The motor's power connector needs an earth contact that bonds the cable's earth to the aluminium frame and doesn't depend on a soldered joint.

Take the connector's seat on the frame as datum. The plug grips a round contact of 1.2 mm, whose tip stands 7.0 mm above the seat. The contact passes through a 1.25 mm hole in the plastic connector. Below it the frame has a recess with a bare floor 3.4 mm under the seat, 6.4 mm wide there. One end is rounded; the other, close to the contact's axis, opens into the deeper window for the live pins, the nearest of which is 3.2 mm from this contact, axis to axis. An M3 threaded hole lies in that floor, 4.0 mm from the contact's axis on the side away from the live pins.

The plug is pulled and refitted during service. The recess is later filled with resin. Make 60,000 a year.

Every joint in an earth path can fail, so contact and terminal are one piece of wire. C260 brass, 1.2 mm thick, fits the plug directly and bends without cracking. It is tumbled and thinly gilded, so the contact stays clean through repeated plugging.

From the tip the wire drops 9.8 mm, including a bend of 1.5 mm radius. That puts its middle 2.8 mm under the seat, so it lies flat on the recess's floor. A short slanted leg then runs into a loop round the threaded hole.

The loop's middle line has a 2.15 mm radius. That leaves 3.1 mm inside for an M3 screw and makes 5.5 mm outside, which fits the 6.4 mm recess. It sweeps 280°, and is wound so that tightening the screw closes it. The screw presses the wire straight on to the bare frame. Both ends are chamfered 0.2 mm, which eases the tip into hole and plug.

The part in CadQuery (millimetres):

```python
"""Earth pin."""

import math
import cadquery as cq

PIN_CHAMFER = 0.2
POWER_PIN = (1.2, 7, 1.5)  # across, above the seat, bend radius
EARTH_REACH = 4  # from the earth pin to its screw
EARTH_LOOP = (2.15, 280)  # radius, degrees
EARTH_RECESS = (6.4, 3.4)  # wide, deep

across, tip, bend = POWER_PIN
radius, sweep_angle = EARTH_LOOP

# the tail runs along the recess's floor to where its loop begins
slant = math.asin(radius / EARTH_REACH)
tail = radius / math.tan(slant)
drop = EARTH_RECESS[1] - across / 2

# upright plane of the leg: x along the tail, y up, normal towards the loop's centre
leg_plane = cq.Plane(
    origin=(0, 0, 0),
    xDir=(-math.cos(slant), -math.sin(slant), 0),
    normal=(-math.sin(slant), math.cos(slant), 0),
)


def loop_point(angle):
    """The point of the loop at an angle from its start, in the leg's plane coordinates."""
    a = math.radians(angle)
    return (tail + radius * math.sin(a), -drop, radius * (1 - math.cos(a)))


way = (
    cq.Workplane(leg_plane)
    .moveTo(0, tip)
    .lineTo(0, bend - drop)
    .tangentArcPoint((bend, -drop), relative=False)
    .lineTo(tail, -drop)
    .threePointArc(loop_point(sweep_angle / 2), loop_point(sweep_angle))
    .wire()
)

result = (
    cq.Workplane("XY", origin=(0, 0, tip))
    .circle(across / 2)
    .sweep(way, transition="transformed")
    .faces("%PLANE")
    .edges()
    .chamfer(PIN_CHAMFER)
)
```
